Between a valve's metal stem and its thin foil diaphragm goes a small pusher, which presses the foil onto the seat. One design must serve a gas stick's three air valves and its hand valve: 4,000 a year, with no mould.

- Foil: 0.15 mm thick, domed to a radius of about 57 mm. It must not be scratched or kinked.
- Seat under the foil: flat ring, 4.6 mm inside and 5.86 mm outside.
- Stem: a 5 mm hole on the axis, at least 4.6 mm deep, in a flat end.
- Air valves: the pusher works inside an 8.2 mm bore.
- Hand valve: two disc springs, 5.2 mm bore and 1.45 mm high together, lie between pusher and stem. The stem turns a quarter turn; the pusher should not have to turn on the foil.
- Stroke 0.5 mm, force up to 270 N.
- Dry air side, -10 to 60 °C, no grease.

The foil is the delicate neighbour here, so the button is polyimide: softer than the metal foil, yet stiff enough to press it onto the seat. It also runs without grease. I turn it from rod, which needs no mould.

Its lower face is crowned to a radius of 50 mm. The foil rolls onto it from the middle outward and doesn't bend over an edge.

The disc is 7.6 mm across. It covers the whole 5.86 mm seat ring and still has 0.3 mm all round in the 8.2 mm bore. At 270 N the ring of 10.4 mm² sees 26 MPa on average.

A 4.9 mm peg locates the button loosely in the stem, so the hand valve's stem can turn without it. The peg is 4 mm long. In the air valves it stops short of the hole's end, and the shoulder carries the force. In the hand valve it threads the two disc springs and still enters the stem by 2.55 mm.

CAD program (FreeCAD, mm):

```python
"""Button."""

import FreeCAD as App
import Part
from FreeCAD import Vector

EDGE = 0.3
FIT = 0.05
CROWN_R = 50  # the diaphragm rolls onto the button's crown
BUTTON_D, BUTTON_H, PEG_D, PEG_H = 7.6, 2, 5, 4


def steps(*rows, start=0):
    """Diameters along z, each given with the height at which it ends."""
    cylinders = []
    for d, end in rows:
        cylinders.append(Part.makeCylinder(d / 2, end - start, Vector(0, 0, start)))
        start = end
    return cylinders[0].multiFuse(cylinders[1:]).removeSplitter()


def circles(piece, *places):
    """The round edges at these diameters and heights."""
    return [e for e in piece.Edges if isinstance(e.Curve, Part.Circle) for d, z in places
            if abs(e.Curve.Radius - d / 2) < 1e-4 and (e.Curve.Center - Vector(0, 0, z)).Length < 1e-4]


p = steps((BUTTON_D, BUTTON_H), (PEG_D - 2 * FIT, BUTTON_H + PEG_H))
p = p.makeChamfer(EDGE, circles(p, (BUTTON_D, 0), (PEG_D - 2 * FIT, BUTTON_H + PEG_H)))
p = p.common(Part.makeSphere(CROWN_R, Vector(0, 0, CROWN_R)))

result = p
Part.show(result)
```
